Background: a lifting cylinder of 110 mm bore swings on a pin at its tail. The tail is aluminium and must not run on the pin itself.

- Pin: hardened and ground, 20 mm, fixed in a fork with inner faces 46 mm apart.
- Tail: 40 mm wide, centred in the fork, with a 25 mm bore right through.
- Load: 6.65 kN at 7 bar, always along the cylinder.
- Motion: 98° over a full lift, about once a minute, two shifts a day.
- The tail's sides must not rub on the fork.
- Grease only at assembly.
- 20 a year.

Slow swinging under a steady load suits a plain bush. In phosphor bronze, 6,650 N over 20 × 40 mm is 8.3 MPa, which is low for bronze on a hardened pin.

The bush is 44 mm long in a 40 mm tail. It stands out 2 mm on each side, so bronze meets the fork before aluminium can, and 1 mm of side play remains at each end.

The outside is 25.04 mm, a press fit that stops it turning in the tail. Pressing closes the bore by roughly 0.03 mm. It is therefore turned to 20.09 mm, which leaves about 0.06 mm for grease. Small outside chamfers lead it into the tail.

Bore and outside are turned in one chucking. Otherwise any error between them would tilt the cylinder.

A plain bore would miss one need: grease only at assembly. It would hold about 0.08 cm³, and two shifts rub it over up to 33 m a day, always loaded on the same side. So 18 grease holes of 4 mm go through the wall: three rings of six, 10, 22 and 34 mm from one end, the middle ring turned by 30°. The tail closes them on the outside. Packed at assembly, they hold another 0.56 cm³, and the pressure rises only to about 9 MPa. The bore is deburred after drilling, or the burrs would take up the 0.06 mm.

The model, in CadQuery:

```python
"""Tail bush."""

import cadquery as cq

LUG_Y = 23
PACK = (25.1, 35, 1)  # only the third figure counts here: the side play at each end of the bush
RAM_PIN_D = 20
TAIL_BUSH_D = 25
GREASE_HOLE_D = 4
GREASE_RINGS = ((10, 0), (22, 30), (34, 0))  # distance from one end, and the angle by which the ring is turned


bore = RAM_PIN_D + 0.09
d = TAIL_BUSH_D + 0.04
length = 2 * (LUG_Y - PACK[2])

part = (
    cq.Workplane("XY")
    .circle(d / 2)
    .extrude(length)
    .edges("%CIRCLE")
    .chamfer(0.5)
    .faces(">Z")
    .workplane()
    .hole(bore)
)

# Six grease holes in each ring, drilled right across in pairs; the tail closes them on the outside
for z, turn in GREASE_RINGS:
    drill = cq.Workplane("YZ", origin=(0, 0, z)).circle(GREASE_HOLE_D / 2).extrude(d, both=True)
    for k in range(3):
        part = part.cut(drill.rotate((0, 0, 0), (0, 0, 1), turn + 60 * k))

result = part
```
